The rear roller of a pool cleaner needs scrubbing cover on the stretch left of its gear. The roller is a plain plastic tube, 60 mm outside, with its axis 48 mm above the pool floor. Measured from the tube's left end, the gear's side face is at 116 mm; leave it a few millimetres of room. Nothing may stand out past the left end, where a bearing follows.

The roller turns at 40 rpm in both directions. It must scrub tiles, concrete and liner without scratching, and leave no ring unswept. If a stone jams here, the motor puts 4.2 N m into it. The tube's end is free until a bearing plug, no wider than the tube, goes in. This is a wear part that the workshop replaces. Chlorinated water. One per machine, 20,000 a year.

Soft fins scrub without scratching, so sleeve and fins are one TPE moulding. The sleeve is 109 mm long, which leaves 7 mm to the gear. Its 58.6 mm bore is stretched 2.4% over the tube; that holds it without glue and lets the workshop pull it off. Whether the grip survives a 4.2 N m jam when wet has to be tested.

Twenty fins stand 15.8 mm high and reach a radius of 48 mm as moulded, the axis height, so they touch the floor. They taper from about 2.5 mm at the root to 1.5 mm at the tip, and so bend over most of their height and leave the mould more easily.

Each fin is broken by 4 mm gaps, which lets the pieces bend separately over joints and pebbles. The gaps of alternate fins are staggered, so the next fin sweeps what one leaves.

The model, in CadQuery:

```python
"""Short brush."""

import cadquery as cq

AXLE_Z = 48
MAT_BORE, MAT_T = 58.6, 2.9  # it is stretched 2.4% over the tube
FIN_T = 1.9
FINS = 20
FIN_PITCH = 39
FIN_GAP = 4
SHORT_MAT = 109

length = SHORT_MAT

r = MAT_BORE / 2 + MAT_T
brush = cq.Workplane("XY").circle(r).circle(MAT_BORE / 2).extrude(length)

fin = [(r - 0.5, -FIN_T * 0.65), (AXLE_Z, -FIN_T * 0.4), (AXLE_Z, FIN_T * 0.4), (r - 0.5, FIN_T * 0.65)]
count = round(length / FIN_PITCH)
for row in (0, 1):
    cuts = sorted({0, length, *(length * (k + row / 2) / count for k in range(count))})
    for z0, z1 in zip(cuts, cuts[1:]):
        start = z0 + FIN_GAP / 2 * (z0 > 0)
        end = z1 - FIN_GAP / 2 * (z1 < length)
        blade = cq.Workplane("XY", origin=(0, 0, start)).polyline(fin).close().extrude(end - start).val()
        blades = (
            cq.Workplane("XY")
            .polarArray(0, row * 360 / FINS, 360, FINS // 2)
            .eachpoint(lambda loc: blade.moved(loc))
        )
        brush = brush.union(blades)

result = brush
```
